A 75 kg spraying drone lands on two of these runners, one each side. Measured from the runner's middle, legs stand on it at ±154 mm. Each leg ends in a sleeve 42 mm long, bored 25.3 mm, which slides on from the end and is kept by one 3.5 mm thread-forming screw from the side. The legs lean inward by 17.7°; the screw enters from the inner side, square to its leg, and so points in from 17.7° below level. A rubber foot is pushed 40 mm onto each end; its bore is 24.2 mm and stretches. The feet bear on the ground out to ±344 mm, 6 mm beyond the runner's ends.

Worst case is a 2 g landing with one side touching first: 736 N up at each foot. It must not stay bent. Wet soil and farm chemicals. We need 2,000 a year, and every gram is lifted on every flight.

Each foot pushes up as much as 190 mm beyond its leg, so the runner bends most at the legs: 736 N × 0.190 m = 140 N m.

The sleeves and feet call for a 25 mm outside diameter. With a 1.5 mm wall the section modulus is 614 mm³ and the stress 228 MPa. I allow 144 MPa for 6061-T6, so that grade would need a heavier wall. 7075-T6, at 290 MPa allowed, takes the load with the thin wall, and the runner weighs about 0.21 kg. Left bare, 7075 pits in wet soil and farm chemicals, and a pit in so thin a wall can start a crack. So the tube must be anodised and sealed, inside and out, after it is sawn and drilled. The leg screws cut through that coat and go in with sealant.

It is stock tube, sawn to 676 mm. Sleeves and feet slide on from the ends, so nothing needs bending or welding. Two 2.8 mm pilots at ±154 mm, drilled in a jig, take the leg screws. They pierce one wall only and sit on the side of the tube, 17.7° below level, where bending from a vertical load is low: 228 MPa × sin 17.7° = 69 MPa. The edge of a hole sees about three times that, some 210 MPa, which is still within the 290 MPa allowed.

The model, in FreeCAD:

```python
"""Skid. Origin in its middle; x runs along it and z up the leaning legs."""

import FreeCAD as App
import Part
from FreeCAD import Vector

X = Vector(1, 0, 0)
Y = Vector(0, 1, 0)
SIDES = (1, -1)
PILOT = {2.9: 2.3, 3.5: 2.8, 4.2: 3.3}
SKID_D = 25
GEAR_WALL = 1.5
LEG_X = 154
SKID_HALF = 338
OVERCUT = 1  # the drills start this far outside the tube


def skid_holes():
    return [
        Part.makeCylinder(PILOT[3.5] / 2, 5 + OVERCUT, Vector(s * LEG_X, -SKID_D / 2 - OVERCUT, 0), Y)
        for s in SIDES
    ]


d = SKID_D
wall = GEAR_WALL
start = -SKID_HALF
end = SKID_HALF

outer = Part.makeCylinder(d / 2, end - start, Vector(start, 0, 0), X)
bore = Part.makeCylinder(d / 2 - wall, end - start + 2 * OVERCUT, Vector(start - OVERCUT, 0, 0), X)
piece = outer.cut(bore)
for hole in skid_holes():
    piece = piece.cut(hole)

result = piece
Part.show(result)
```
